A 180 g toy spider has its cells in its belly, and the door over them also carries the two free rear wheels. Datum: screw axis on the floor; y runs rearward.

- Opening: 35.4 mm wide, y 3.8 to 59.4, with a round extension of 3.6 mm radius about the screw. The belly round it, 1.5 mm thick and hairy, is 10 mm above the floor, curving up to about 15 at the rear edge.
- Screw: 2.2 x 8 mm, head 4.2 x 1.8, neck 1.6 x 2.2 under the head. It enters a boss 13 mm above the floor and must stay with the opened door.
- Three cells, 10.3 mm across, 11 apart, lie along y about y 29.7; their undersides are 15.3 mm above the floor.
- Wheels: 19 x 2.8 mm, centred at x ±21.6, y 35.7, on 2 mm steel pins fixed in the door. Load: 4 N on one wheel.
- Parents open it with a screwdriver. 200,000 a year.

The door has to continue a curved, hairy belly, so it is moulded in ABS with the same curve and grain and a 1.4 mm wall. It is 35 x 55.2 mm, 0.2 mm clear all round.

Two tabs at the rear reach 1.2 mm past the door, and so hook 1 mm over the belly's edge beyond the gap; one screw closes the front. The screw's hole is 1.85 mm: its thread cuts through once, and then the 1.6 mm neck turns freely while the thread cannot fall back out. The lug is 1.2 mm thick under the head, shorter than the neck.

The wheel axes are 9.5 mm up, just below the skin, so each pin gets a boss along the door's underside, backed by a gusset. The boss is about 4.5 mm across and grips the pin in a 1.97 mm hole; 4 N on the wheel barely stresses it. These sideways holes need a slide on each side of the tool.

Inside, two 1 mm ribs are cut to the cells' curve and cradle them.

The part in build123d (millimetres):

```python
"""Battery door. Here the screw's axis lies at y = 33.8, not at the origin; z = 0 is the floor, and y runs rearward."""

import functools
import math
import random
from bisect import bisect
from itertools import accumulate
from build123d import *

WALL = 1.5
RIB = 1.2
DRAFT = 0.7
PLAY = 0.2  # of a running fit
HEAD_H = 1.8
BOSS_D = 4.4
WELL_D = 4.7
CAPTIVE_D = 1.85
BELLY = 10
SEAM = 21  # where the shells meet: level round the thorax, rising along the abdomen
SEAM_KNEE, SEAM_RISE = 30, 15
SKIRT = 3  # how far each half's form runs past the seam
BODY = [  # y, half width, back, belly, fullness above, fullness below, depth of the dent along the back
    (-32, 4, 20, 22, 2.2, 2.6, 0),
    (-31, 12, 31, 15, 2.2, 2.8, 0),
    (-28.5, 18, 40.5, 11.5, 2.2, 3.2, 0),
    (-25, 22.5, 47.5, 10.2, 2.2, 3.6, 0),
    (-18.5, 27.5, 54, BELLY, 2.2, 4, 0.2),
    (-10, 31, 58.5, BELLY, 2.25, 4.2, 1.2),
    (2, 32.5, 61.5, BELLY, 2.3, 4.2, 2.4),
    (13, 31.5, 61, BELLY, 2.35, 4.2, 2),
    (23, 28, 57.5, BELLY, 2.35, 4.2, 0.6),
    (29, 25, 53.5, BELLY, 2.35, 4.2, 0),
    (32.5, 24, 51, BELLY, 2.35, 4.2, 0),
    (36, 25.5, 53.5, BELLY, 2.35, 3.8, 0),
    (44, 30.5, 62, BELLY, 2.4, 3.1, 0),
    (55, 35.5, 70.5, BELLY, 2.5, 2.4, 0),
    (70, 38.5, 76, BELLY, 2.6, 2.2, 0),
    (83, 37, 75.5, 11, 2.65, 2.5, 0),
    (94, 31, 71, 15, 2.6, 2.7, 0),
    (102, 21.5, 63, 23, 2.5, 2.5, 0),
    (106.5, 12, 53, 32.5, 2.3, 2.3, 0),
    (108, 4, 41, 43, 2.2, 2.2, 0),
]
BELLY_FURROWS, BELLY_DEEP, STROKE_L, FAN = 64, 0.25, 16, 0.4  # the belly's hair grain
BARE_HIGH, BARE_PATCHES = 2, [(-31, -19, 41, 55), (-1, 9, 38, 52)]  # smooth: the flat under the thorax, the switch's pad and the door's type field
SLIDE_PATCHES = [(12, 19, 63, 76), (-19, -12, 63, 76)]  # and where slides form the wheel pins' bosses
SEAT_D = 1.97
MOTOR_Z = 35
MOTOR_FLATS = 15.1
REAR_D, REAR_W, REAR_X, REAR_Y = 19, 2.8, 21.6, 69.5
CELL_D, CELL_L, CELL_PITCH = 10.3, 44.3, 11
STRIP = 0.3
SPRING_FITTED = 4.1
DIMPLE_H = 0.6
BAY_Y = (CELL_L + SPRING_FITTED + DIMPLE_H) / 2 + STRIP
BAY_ROOF = 5.5
BAY = Pos(0, 63.5, MOTOR_Z - MOTOR_FLATS / 2 - WALL - BAY_ROOF)
DOOR_HALF, DOOR_Y, DOOR_SCREW_Y, DOOR_LUG_R, DOOR_WALL = 17.5, (37.8, 93), 33.8, 3.4, 1.4
DOOR_TAB_X, DOOR_TAB_W, DOOR_TAB_Z = 7, 4.5, 17.7
DOOR_HOOK, DOOR_RIBS, DOOR_BOSS_X = 1.2, (-12, 8), 13  # hooks and ribs


def post(x, y, root, end, d, draft=DRAFT):
    """A round post or cored hole, d across at its end and wider toward its root."""
    return Solid.make_cone(d / 2 + abs(end - root) * math.tan(math.radians(draft)), d / 2, abs(end - root), Plane((x, y, root), z_dir=(0, 0, end - root)))


def bar(x0, x1, y0, y1, root, end, draft=DRAFT):
    """A rib or pocket, of that size at its end and wider toward its root."""
    grow, way = abs(end - root) * math.tan(math.radians(draft)), 1 if end > root else -1
    wide, deep = abs(x1 - x0) + 2 * grow, abs(y1 - y0) + 2 * grow
    wedge = Solid.make_wedge(wide, abs(end - root), deep, grow, grow, wide - grow, deep - grow)
    return Pos((x0 + x1) / 2, (y0 + y1) / 2, root) * Rot(90 * way, 0, 0) * Pos(-wide / 2, 0, -deep / 2) * wedge


def rod(start, end, d, d_end=None):
    way = Vector(end) - Vector(start)
    plane = Plane(start, z_dir=way)
    return Solid.make_cone(d / 2, d_end / 2, way.length, plane) if d_end else Solid.make_cylinder(d / 2, way.length, plane)


def across(profile, half):
    """A side profile (y, z), drawn out to both sides."""
    return Solid.extrude(Face(Wire.make_polygon([(-half, y, z) for y, z in profile])), (2 * half, 0, 0))


def eased(rows, count):
    """Rows at even steps, on curves that pass through the given ones and never overshoot them."""
    steps = [math.hypot(b[0] - a[0], max(abs(v - u) for u, v in zip(a[1:4], b[1:4]))) for a, b in zip(rows, rows[1:])]
    rates = [[(v - u) / h for u, v in zip(a, b)] for a, b, h in zip(rows, rows[1:], steps)]
    slopes = [rates[0], *([2 * p * q / (p + q) if p * q > 0 else 0 for p, q in zip(a, b)] for a, b in zip(rates, rates[1:])), rates[-1]]
    run, out = [0, *accumulate(steps)], []
    for i in range(count):
        k = min(bisect(run, s := run[-1] * i / (count - 1)), len(steps)) - 1
        t, h = (s - run[k]) / steps[k], steps[k]
        out.append([(1 + 2 * t) * (1 - t) ** 2 * a + t * (1 - t) ** 2 * h * p + t * t * (3 - 2 * t) * b + t * t * (t - 1) * h * q for a, b, p, q in zip(rows[k], rows[k + 1], slopes[k], slopes[k + 1])])
    return out


def spaced(points, count):
    """So many points at even steps along a polyline."""
    run = [0, *accumulate(math.dist(a, b) for a, b in zip(points, points[1:]))]
    spots = [(min(bisect(run, s := run[-1] * i / (count - 1)), len(run) - 1) - 1, s) for i in range(count)]
    return [tuple(a + (b - a) * (s - run[k]) / (run[k + 1] - run[k]) for a, b in zip(points[k], points[k + 1])) for k, s in spots]


def row_at(rows, place):
    k = min(max(bisect(rows, place, key=lambda r: r[0]), 1), len(rows) - 1)
    t = min(max((place - rows[k - 1][0]) / (rows[k][0] - rows[k - 1][0]), 0), 1)
    return [a + (b - a) * t for a, b in zip(rows[k - 1], rows[k])]


def arch(points):
    """A section: a curve through the points, closed by a straight line."""
    return Wire([Edge.make_spline([Vector(p) for p in points], parameters=list(range(len(points)))), Edge.make_line(points[-1], points[0])])


def oval(turn, power):
    return tuple(math.copysign(abs(v) ** (2 / power), v) for v in (math.cos(turn), math.sin(turn)))


def seam(y):
    return SEAM + max(y - SEAM_KNEE, 0) * math.tan(math.radians(SEAM_RISE))


@functools.cache
def body_lines():
    return eased(BODY, 600)


def body_section(y, side, inset=0):
    """The outline of the body above (1) or below (-1) the seam at y, so far inside its skin."""
    row = row_at(body_lines(), y)
    near = [(r, math.sqrt(max(inset**2 - (r[0] - y) ** 2, 0))) for r in (row, *body_lines()) if abs(r[0] - y) <= inset + 1e-6]
    half, base = min(r[1] - d for r, d in near), seam(y) - side * SKIRT
    high, power = (min(r[2] - d for r, d in near) - base, row[4]) if side > 0 else (max(r[3] + d for r, d in near) - base, row[5])
    line = [(half * u, high * v) for u, v in (oval(math.pi * k / 200, power) for k in range(201))]
    return [(x, y, base + z - row[6] * (side > 0) * math.exp(-((x / 7) ** 2))) for x, z in line]


@functools.cache
def hull(side, inset=0):
    nose, tail = BODY[0][0], BODY[-1][0]
    places = [y + inset * (1 - 2 * (y - nose) / (tail - nose)) for y, *_ in eased(BODY, 56)]
    return Solid.make_loft([arch(spaced(body_section(y, side, inset), 23)) for y in places])


def bare(x, y, z):
    """Whether the belly is smooth there; the flat under the thorax reaches out a little between the legs."""
    flat = y < DOOR_Y[0] and z < BELLY + BARE_HIGH * (1 + 0.4 * math.cos(13 * math.atan2(x, y)))
    return flat or z > seam(y) - 1.5 or any(x0 < x < x1 and y0 < y < y1 for x0, x1, y0, y1 in (*BARE_PATCHES, *SLIDE_PATCHES))


@functools.cache
def hairy_belly():
    """The belly with its hair grain: short wavy furrows, close together, that fan back from the waist."""
    dice, sections = random.Random(3), []
    phases = [dice.uniform(0, math.tau) for _ in range(2 * BELLY_FURROWS + 1)]
    for y, half, *_ in eased(BODY, 76):
        line = [(k / 200 - 1, *p) for k, p in enumerate(spaced(body_section(y, -1), 401))]
        fan, section = FAN * min(max((y - DOOR_Y[0]) / 30 - 0.4, -0.4), 1), []
        for k, phase in enumerate(phases):
            t = k / BELLY_FURROWS - 1
            _, x, _, z = row_at(line, t + (1 - t * t) * (fan * t + 0.006 * math.sin(y / 2.5 + 14 * t)))
            stroke = min(1.2 * (1 + math.sin(phase + math.tau * y / STROKE_L)), 1)
            section.append((x, y, z + k % 2 * BELLY_DEEP * stroke * min(half / 25, 1) * (not bare(x, y, z))))
        sections.append(arch(section))
    return Solid.make_loft(sections)


def door_ribs(root):
    """Two ribs on a door, which cradle the cells in their bay."""
    cells = [rod((x, -BAY_Y, 0), (x, BAY_Y, 0), CELL_D + 0.3) for x in (-CELL_PITCH, 0, CELL_PITCH)]
    return [bar(-14, 14, y - 0.5, y + 0.5, root, 1.6 - CELL_D / 2).cut(*cells) for y in DOOR_RIBS]


def door_plan(gap):
    """The outline of the spider's battery door with its screw lug, so much larger all round."""
    with BuildSketch() as plan:
        with Locations((0, sum(DOOR_Y) / 2)):
            RectangleRounded(2 * (DOOR_HALF + gap), DOOR_Y[1] - DOOR_Y[0] + 2 * gap, 1 + gap)
        with Locations((0, DOOR_SCREW_Y + DOOR_LUG_R)):
            SlotCenterToCenter(2 * DOOR_LUG_R, 2 * (DOOR_LUG_R + gap), rotation=90)
    return plan.sketch.face()


@functools.cache
def make_battery_door():
    axle, hub = REAR_D / 2, REAR_X - REAR_W / 2 - PLAY / 2
    with BuildPart() as door:
        add(hairy_belly())
        add(hull(-1, DOOR_WALL), mode=Mode.SUBTRACT)
        extrude(door_plan(0), 21, mode=Mode.INTERSECT)
        add(post(0, DOOR_SCREW_Y, BELLY + 0.5, BELLY + 3, 2 * DOOR_LUG_R - 0.2))
        with BuildPart():
            add([BAY * rib for rib in door_ribs(BELLY - BAY.position.Z)])
            add(hull(-1, DOOR_WALL / 2), mode=Mode.INTERSECT)
        for x in (DOOR_TAB_X, -DOOR_TAB_X):  # tabs that hook over the belly's edge
            end = DOOR_Y[1]
            add(Pos(x, 0, 0) * across([(end - 1.4, 14.8), (end, 15.4), (end, DOOR_TAB_Z), (end + DOOR_HOOK, DOOR_TAB_Z), (end + DOOR_HOOK, DOOR_TAB_Z + RIB), (end - 1.3, DOOR_TAB_Z + RIB)], DOOR_TAB_W / 2))
        for way in (1, -1):  # bosses for the rear wheels' pins, with their gussets
            add(rod((way * DOOR_BOSS_X, REAR_Y, axle), (way * hub, REAR_Y, axle), BOSS_D + 0.2, BOSS_D))
            add(Solid.extrude(Face(Wire.make_polygon([(way * x, REAR_Y - 0.6, z) for x, z in ((6, 10.5), (13.2, 7.8), (16.5, 7.8), (16.5, 12.4), (13, 11.8))])), (0, 1.2, 0)))
            add(rod((way * (hub - 6.4), REAR_Y, axle), (way * REAR_X, REAR_Y, axle), SEAT_D), mode=Mode.SUBTRACT)
        add([post(0, DOOR_SCREW_Y, 5, BELLY + HEAD_H, WELL_D), post(0, DOOR_SCREW_Y, 5, BELLY + 4, CAPTIVE_D, 0.01)], mode=Mode.SUBTRACT)
    return door.part


result = make_battery_door()
```
